We need the cross beam of a small dispensing robot's bridge; yearly need 300. Take the middle of the beam and the plane on which its rails sit as datum.

It fits between two columns 446 mm apart. Each has M6 clearance holes at heights ±53, 17 mm ahead of and 19 mm behind the datum plane, and holes for 6 mm dowels at ±51, 3.5 mm behind it. Two rails, 15 wide and 400 long, lie at heights ±29 with M3 screws every 40 mm. Belt pulleys with 18 mm flanges turn 189 mm either side of the middle. The motor and the idler's slide mount behind, and the belt runs in front. Seen from the front, the motor is on the left.

The motor's plate has M4 screws 17 mm either side of the pulley's axis, at heights ±33. The idler's slide and its anchor have M4 screws 173 and 147 mm from the middle, at heights ±18. A cable coupler behind has M3 screws 120 mm from the middle on the motor's side, at heights ±18. In front, a 12 mm block stands at each end, with M4 screws 6 mm from the end at heights ±41.5. The block by the idler carries a home sensor, whose 8 × 5 mm plug passes through the web 208 mm from the middle and 14.5 mm above centre. The rear cover, of 1.52 mm sheet, has M3 screws above and below, at the middle and 180 mm either side of it, 21.5 mm behind the datum plane.

The carriage reaches forward past a flat cover, 83 mm high, by two ribs at heights 42.5 to 50.5 above and below centre. A 5 kg tool hangs 156 mm ahead of the datum. At mid-span its weight may lower it by 0.1 mm at most. Rails, belt and wiring need covering from dust and drips.

The section is the same along the whole length, so it is extruded in 6063, sawn to 446 mm, and milled only at the ends, the rail seat and the openings.

It is 120 mm high and 58 deep: a vertical web with the rails in front and the motor behind, between two 12.5 mm flanges. The flanges take the M6 threads and house the drive. Their front edges are relieved to ±51.5 mm, so with the cover they leave 10 mm slots, 1 mm clear on each side of the ribs.

Twist governs. The tool puts 49 N × 160 mm = 7.8 N m on the web. With a torsion constant of about 75,000 mm⁴ the middle turns 0.00045 rad, and the tool sinks about 0.07 mm.

The rail seat is milled 1 mm into the web, leaving a shoulder for the master rail. A 22 mm hole passes the motor's pulley, and a slot lets the idler move. Rebates behind take a rear cover flush.

The part in CadQuery (millimetres):

```python
"""Beam: from its middle, on the rails' seat, x runs toward the motor, y down and z forward."""

import math
import cadquery as cq

SHEET = 1.52
PITCH = {3: 0.5, 4: 0.7, 5: 0.8, 6: 1.0}
DOWEL_DEPTH = {4: 6, 6: 10}
DOWEL_FIT = 0.02
DRILL_POINT = 140
LEAD_IN = 0.4
TOP_SCREW_Y = (19, 55)
TOP_SCREW_V = 53
TOP_DOWEL_Y = 39.5
TOP_DOWEL_V = 51
STAGE_HALF = 223
RAIL_V = 29
RAIL_LENGTH = 400
RAIL_PITCH = 40
RAIL_W = 15
BED_TOP, BED_BACK, CHANNEL_HALF, CHANNEL_FLOOR = 1, -8, 14, -3
SEAT_V = (-RAIL_V - RAIL_W / 2 - 0.5, RAIL_V + RAIL_W / 2)  # the master rail lies against the second shoulder
PULLEY_U, PULLEY_HOLE = 189, 22
IDLER_SLOT = (-PULLEY_U - 13, -PULLEY_U + 13, -10, 10, 9)
TENSION_V = 18
LOCK_U = -173
ANCHOR_U = -147
END_BLOCK_T = 12
END_SCREW_X = 41.5
SENSOR_V = 14.5
SENSOR_T = 6
SENSOR_U = END_BLOCK_T + SENSOR_T / 2 - STAGE_HALF
SENSOR_SLOT = (SENSOR_U - 3.5, SENSOR_U + 5.5, -SENSOR_V - 7.5, 7.5 - SENSOR_V, 4)  # passes the sensor's plug
BEAM_HALF = 60
BEAM_FRONT = 6
SLOT_HALF = 51.5
X_SEAT, BEAM_REAR, BEAM_INSIDE, BEAM_LIP, REBATE = 36, 64, 47.5, 8, 13
REAR_COVER_SCREWS = (-180, 0, 180)
COUPLER_U = 120
COUPLER_SCREWS = 18


def blind(d, depth, pilot_d, pilot_depth, lead_in=0):
    """The shape of a blind hole, from the origin along +z, with the drilled hole that a tap or reamer follows."""
    side = [(d / 2 + lead_in, 0), (d / 2, lead_in)] if lead_in else [(d / 2, 0)]
    tip = pilot_depth + pilot_d / 2 / math.tan(math.radians(DRILL_POINT / 2))
    points = [(0, 0), *side, (d / 2, depth), (pilot_d / 2, depth), (pilot_d / 2, pilot_depth), (0, tip)]
    return cq.Workplane("XZ").polyline(points).close().revolve(360, (0, 0), (0, 1)).val()


def tapped(thread, depth):
    return blind(thread, depth, thread - PITCH[thread], depth + 3 * PITCH[thread])


def dowelled(d):
    """Blind holes in which dowels are pressed home."""
    hole_d = d - DOWEL_FIT
    return blind(hole_d, DOWEL_DEPTH[d], round(hole_d - 0.2, 1), DOWEL_DEPTH[d] + 0.5, LEAD_IN)


def place(tool, plane, points):
    """Copies of a hole's shape at points on a workplane, along its normal."""
    return plane.pushPoints(points).eachpoint(lambda loc: tool.moved(loc), True).combine()


def grid(xs, ys):
    return [(x, y) for x in xs for y in ys]


def both(size, middle=0):
    return (middle - size, middle + size)


def symmetric(half):
    """The right half of an outline, from the bottom up, and its mirror image."""
    return half + [(-p[0], *p[1:]) for p in reversed(half)]


def slot(x0, x1, y0, y1, r):
    """A rounded opening through the web."""
    return (
        cq.Workplane("XY", origin=((x0 + x1) / 2, (y0 + y1) / 2, BED_BACK))
        .rect(x1 - x0, y1 - y0)
        .extrude(-BED_BACK)
        .edges("|Z")
        .fillet(r)
    )


END_U = STAGE_HALF - END_BLOCK_T / 2
RAIL_POINTS = [(RAIL_PITCH * (k + 0.5) - RAIL_LENGTH / 2, v) for v in both(RAIL_V) for k in range(RAIL_LENGTH // RAIL_PITCH)]
PLATE_POINTS = grid(both(17, PULLEY_U), both(33))

BEAM_FACE, BEAM_BACK = X_SEAT - BEAM_FRONT, X_SEAT - BEAM_REAR
# corners (y, z, radius)
BEAM_SECTION = symmetric([
    (BEAM_INSIDE, BED_BACK, 3), (BEAM_INSIDE, BEAM_BACK, 1), (BEAM_HALF - SHEET, BEAM_BACK, 1), (BEAM_HALF - SHEET, BEAM_BACK + REBATE, 0.4),
    (BEAM_HALF, BEAM_BACK + REBATE, 0.4), (BEAM_HALF, BEAM_FACE - 3, 1), (BEAM_HALF - 3, BEAM_FACE, 1), (SLOT_HALF, BEAM_FACE, 0.5),
    (SLOT_HALF, BEAM_FACE - BEAM_LIP, 0.5), (BEAM_INSIDE, BEAM_FACE - BEAM_LIP, 0.5), (BEAM_INSIDE, BED_TOP, 0.4),
    (CHANNEL_HALF, BED_TOP, 0.5), (CHANNEL_HALF, CHANNEL_FLOOR, 1),
])

section = cq.Sketch().polygon([p[:2] for p in BEAM_SECTION + BEAM_SECTION[:1]])
for y, z, r in BEAM_SECTION:
    section = section.reset().vertices(cq.NearestToPointSelector((y, z, 0))).fillet(r)
section.reset()

beam = cq.Workplane("YZ", origin=(-STAGE_HALF, 0, 0)).placeSketch(section).extrude(2 * STAGE_HALF)

seat = (
    cq.Workplane("XY")
    .box(2 * STAGE_HALF, SEAT_V[1] - SEAT_V[0], BED_TOP, centered=(True, False, False))
    .translate((0, SEAT_V[0], 0))
)
beam = beam.cut(seat)
for outline in (IDLER_SLOT, SENSOR_SLOT):
    beam = beam.cut(slot(*outline))

# The holes in the web for the pulley, the rails, the drive and the end blocks
M3_POINTS = RAIL_POINTS + grid([COUPLER_U], both(COUPLER_SCREWS))
M4_POINTS = PLATE_POINTS + grid([LOCK_U, ANCHOR_U], both(TENSION_V)) + grid(both(END_U), both(END_SCREW_X))
beam = (
    beam.copyWorkplane(cq.Workplane("XY", origin=(0, 0, BED_TOP)))
    .pushPoints([(PULLEY_U, 0)])
    .hole(PULLEY_HOLE)
    .pushPoints(M3_POINTS)
    .hole(3)
    .pushPoints(M4_POINTS)
    .hole(4)
)

# Uprights and their dowels, at both ends
end = cq.Workplane("YZ", origin=(-STAGE_HALF, 0, 0))
uprights = place(tapped(6, 14), end, grid(both(TOP_SCREW_V), [X_SEAT - y for y in TOP_SCREW_Y]))
dowels = place(dowelled(6), end, grid(both(TOP_DOWEL_V), [X_SEAT - TOP_DOWEL_Y]))
for holes in (uprights, dowels):
    beam = beam.cut(holes).cut(holes.mirror("YZ"))

# Rear cover, on both sides
side = cq.Workplane("XZ", origin=(0, BEAM_HALF - SHEET, 0))
rear_cover = place(tapped(3, 6), side, grid(REAR_COVER_SCREWS, [BEAM_BACK + REBATE / 2]))
beam = beam.cut(rear_cover).cut(rear_cover.mirror("XZ"))

result = beam
```
